A robot car's battery box, about 150 g with its cells, has to sit on an acrylic deck without screws and come off again for repair. Four identical pieces between the two should do it, so 12,000 a year.

Datum on the deck's top: the point midway between the driven wheels, x forward. The deck spans x = -15 to 73. The box's flat plastic floor is 40.5 mm wide and runs from x = -26 to 84.

Keep clear of two bolt heads at (59, ±17.5), which stand 2.5 mm high on 7 mm washers. A cable tie crosses at x = -9, 1 mm high and within 5.2 mm of the centre line.

Pupils press a switch on the box's front end with up to 20 N, rearward. The box must not shift or rock.

Double-sided foam tape sticks to both acrylic and the box's plastic, evens out small errors in flatness, and can be peeled off for repair.

The bolt heads set the thickness: 3 mm keeps the box 0.5 mm above them. Each pad is 26 × 12 mm. In two pairs, centred at x = 1 and 42 and 15.5 mm to each side, they fit beside the tie and behind the bolts and support the box out to its long edges, so it does not rock.

They reach 1.25 mm past the box's floor on each side, so about 1,115 mm² sticks to it. The 20 N push then shears them at 0.018 MPa, a light load for a short press, though the chosen tape should be tested.

A steel-rule die cuts them from the roll. The corners are rounded to R1.

CAD program (build123d, mm):

```python
"""Box pad. The origin is the middle of its own underside, which lies on the deck; x is forward, z up."""

from build123d import *

BOX_PAD = (26, 12, 3)
PAD_R = 1


def foam_pad(length, width, thickness):
    with BuildPart() as pad:
        with BuildSketch():
            RectangleRounded(length, width, PAD_R)
        extrude(amount=thickness)
    return pad.part


result = foam_pad(*BOX_PAD)
```
